Viewers turn a cutaway engine by this piece, gripping it between finger and thumb on top of the upright crank. Taking the upper bearing's top face as zero, the crank journal ends at 6.5 mm. It is 11.7 mm across, with a flat 1.2 mm deep down its top 6.2 mm and an M2 thread in its centre. A fixed 28 mm opening surrounds the shaft up to 3 mm, and the piece must not rub on the bearing. The top may reach 30 mm. It has to pass on 0.5 N m and take a 100 N press straight down. It must come off for repairs. Indoor use; 20 a year.

Torque goes through the flat and thrust through the journal's end, so the screw only keeps the piece on. It is sintered PA12, printed with the socket upright.

The socket is 6 mm deep and has 0.2 mm of play. Its floor lands on the journal and holds the collar 0.5 mm above the bearing. At 0.5 N m, with pressure rising toward one edge of the 7.1 mm wide flat, the peak is 3 x 500 / (6 x 3.55²) = 20 MPa. The collar is 17 mm across, which leaves 2.5 mm of wall round the socket, and 8 mm high, so most of it stands clear of the opening for gripping.

Above it is an 11.5 mm stub, 9 mm high, with three shallow grooves. An M2 screw head sinks into a 4.4 mm counterbore and clamps on a 3 mm floor.

CAD program (FreeCAD, mm):

```python
"""Shaft end, socket down.

z = 0 is the collar's underside, 0.5 mm above the upper bearing's top face.
The levels among the constants, such as SHAFT_TOP, count from the middle of the crank.
"""

import math

import FreeCAD as App
import Part
from FreeCAD import Vector

RUN = 0.3
SEAT = 0.2
M2_CLEAR = 2.4
HUB_IN = 30
BEARING_W = 13
SHAFT_SEAL_W = 9.5
SHAFT_SEAL_Z = HUB_IN + 0.5  # underside of the shaft seal, which lies under the upper bearing
BEARING_Z = SHAFT_SEAL_Z + SHAFT_SEAL_W
SHAFT_D, SHAFT_TOP = 12, 70.5
KEY_FLAT = 1.2
END_KEY = 6
COLLAR_D, COLLAR_H, END_D, END_GROOVES = 17, 8, 11.5, (1.5, 3.2, 4.9)
COLLAR_Z = BEARING_Z + BEARING_W + 0.5
JOURNAL_TOP = COLLAR_Z + END_KEY
END_SEAT, END_BORE = JOURNAL_TOP + 3, 4.4  # the centre hole is the DIN 974 counterbore for its M2 screw


def keyed(d):
    """A round section with one flat."""
    x = d / 2 - KEY_FLAT
    y = math.sqrt((d / 2) ** 2 - x**2)
    arc = Part.Arc(Vector(x, -y, 0), Vector(-d / 2, 0, 0), Vector(x, y, 0))
    flat = Part.LineSegment(Vector(x, y, 0), Vector(x, -y, 0))
    return Part.Face(Part.Wire([arc.toShape(), flat.toShape()]))


high = SHAFT_TOP - COLLAR_Z
grooves = [Part.makeTorus(END_D / 2 + 0.1, 0.5, Vector(0, 0, COLLAR_H + z)) for z in END_GROOVES]

collar = Part.makeCylinder(COLLAR_D / 2, COLLAR_H)
top_edges = [e for e in collar.Edges if e.BoundBox.ZMin > COLLAR_H / 2]
collar = collar.makeChamfer(1.5, top_edges)

end = collar.fuse(Part.makeCylinder(END_D / 2, high)).removeSplitter()
for groove in grooves:
    end = end.cut(groove)
end = end.cut(Part.makeCylinder(M2_CLEAR / 2, high))
end = end.cut(Part.makeCylinder(END_BORE / 2, SHAFT_TOP - END_SEAT, Vector(0, 0, END_SEAT - COLLAR_Z)))
end = end.cut(keyed(SHAFT_D - RUN + SEAT).extrude(Vector(0, 0, END_KEY)))

result = end.removeSplitter()
Part.show(result)
```
